A scissor lift for a work platform runs on rollers inside open channels, and this part carries one roller at the end of a box-section arm. Measured from the channel's open side, the arm lies 64.5 to 114.5 mm outside it; the arm is 50 mm wide and 60 or 70 mm tall, with 4 mm walls. The roller has a 30 mm bush, begins 5.3 mm inside the channel and is 26 or 27 mm wide; the channel's back is 32 mm in at the least. Up to 8.5 kN acts across the roller, which turns slowly and runs dry, outdoors. Room is needed beside the roller for a 2.5 mm pack of 30 × 42 mm shim rings. 160 are needed a year.

The roller's middle is 83 mm from the arm's face, so bending there sets the diameter: 8.5 kN × 83 mm = 0.70 kN·m, which on 39.8 mm gives 114 MPa. S355 carries that and welds to the arm without preheating.

The stub goes right through the arm and ends flush with its far side, so it can be welded at both walls. Past the arm it keeps its full diameter up to 2.5 mm inside the channel. There it steps down to a 29.94 mm journal for the bush. The shoulder backs the shim pack and leaves 0.3 mm of play. At the step the lever is only 16 mm and the stress about 51 MPa.

The journal stops 1 mm or more short of the roller's outer face. The channel's back keeps the roller on, so there is no groove or thread. It is a plain turned piece, with 0.8 mm chamfers to lead it into arm and bush.

The part in CadQuery (millimetres):

```python
"""Long stub."""

import cadquery as cq

RUN = 0.06  # a journal is this much under its bore
SLIP = 0.2  # play of a piece that is welded into a hole
END_PLAY = 0.3
LEAD = 0.8  # lead-in chamfer
ARM = (70, 50, 4)
ARM_CLEAR, ARM_GAP = 8, 6.5
SHIM = 2.5
PIN_D = 30
STUB_D = 40
ROLLER_W, ROLLER_X = 26, 5.3
OUTER_LANE = -ARM_CLEAR - ARM[1] / 2  # middle of an arm, from the open side of its channel
INNER_LANE = OUTER_LANE - ARM[1] - ARM_GAP

lane = INNER_LANE
start = lane - ARM[1] / 2
shoulder = ROLLER_X - SHIM - END_PLAY
end = ROLLER_X + ROLLER_W - 1

stub = (
    cq.Workplane("XY", origin=(0, 0, start))
    .circle((STUB_D - SLIP) / 2)
    .extrude(shoulder - start)
    .faces(">Z")
    .workplane()
    .circle((PIN_D - RUN) / 2)
    .extrude(end - shoulder)
    .faces("<Z or >Z")
    .edges()
    .chamfer(LEAD)
)

result = stub
```
